Needed: 720 legs a year for a tracked chassis whose crossbeams stand high above the ground. Each leg joins one end of a beam to a stub on the track frame.

With x from the machine's middle and z from the ground, in mm:

- Beam: 80 wide, underside at z = 400. Its end face leans outward going down, 25° from vertical, and crosses z = 400 at x = 577. The leg's outer face should carry on in that plane.
- Stub: 80 wide, level top at z = 280, from x = 524 to 650.
- The space inside x = 400 stays free.
- Load: 24 kN along z at worst, in a kerb strike. The ground's answer acts at the track's middle, x = 760, so the leg also bends.
- Weather, mud, knocks from stumps.

The leg has to step outward while it comes down. A vertical leg under the beam's end would stand from x = 497 to 577 and overhang the stub by 27 mm. Leaning it at the beam end's own 25° puts the foot at x = 545 to 633, fully on the stub with room for weld on each side.

I use S355 box tube, 80 x 80 x 5, so its sides line up with both neighbours. The two saw cuts are parallel, each at 25°, and the axis is 132 long. One saw setting does both ends.

Bending is worst at the top: 24 kN x (760 - 533) mm = 5.4 kN m. Over 32.9 cm³ that gives 166 MPa, against a yield of 355.

Both ends are closed by welding, so a 6 mm vent sits in the middle of the inner wall, which faces downward and sheds rain.

The part in FreeCAD (millimetres):

```python
"""Upright. The origin is the middle of the leg's axis: z runs up the leg, and x points square to it, toward the machine's middle and down."""

import math
import FreeCAD as App
import Part
from FreeCAD import Vector

DECK_Z = 480
TUBE, TUBE_WALL, TUBE_R = 80, 5, 10
SPLAY = 25
VENT_D = 6
FRAME_Z = 240  # middle of outriggers and rails
FRAME_TOP = FRAME_Z + TUBE / 2
LEG_H = DECK_Z - TUBE - FRAME_TOP


def tan(degrees):
    return math.tan(math.radians(degrees))


def cos(degrees):
    return math.cos(math.radians(degrees))


def rounded_bar(w, h, r, length):
    """Bar along z, centred on the origin, with rounded long edges."""
    bar = Part.makeBox(w, h, length, Vector(-w / 2, -h / 2, -length / 2))
    return bar.makeFillet(r, [e for e in bar.Edges if e.BoundBox.ZLength > length / 2])


def sawn_tube(w, h, wall, r, length, start=0, end=0):
    """Box tube along z, `length` long on its axis; a mitre moves a cut by its tangent times x."""
    stock_l = length + 2 * w
    outer = rounded_bar(w, h, r, stock_l)
    inner = rounded_bar(w - 2 * wall, h - 2 * wall, r - wall, stock_l)
    between_cuts = Part.Face(Part.makePolygon([
        Vector(-w, -h, -length / 2 - w * tan(start)),
        Vector(w, -h, -length / 2 + w * tan(start)),
        Vector(w, -h, length / 2 + w * tan(end)),
        Vector(-w, -h, length / 2 - w * tan(end)),
        Vector(-w, -h, -length / 2 - w * tan(start)),
    ])).extrude(Vector(0, 2 * h, 0))
    return outer.cut(inner).common(between_cuts)


LEG_L = LEG_H / cos(SPLAY)

stock = sawn_tube(TUBE, TUBE, TUBE_WALL, TUBE_R, LEG_L, SPLAY, SPLAY)
vent = Part.makeCylinder(VENT_D / 2, TUBE, Vector(0, 0, 0), Vector(1, 0, 0))

result = stock.cut(vent)
Part.show(result)
```
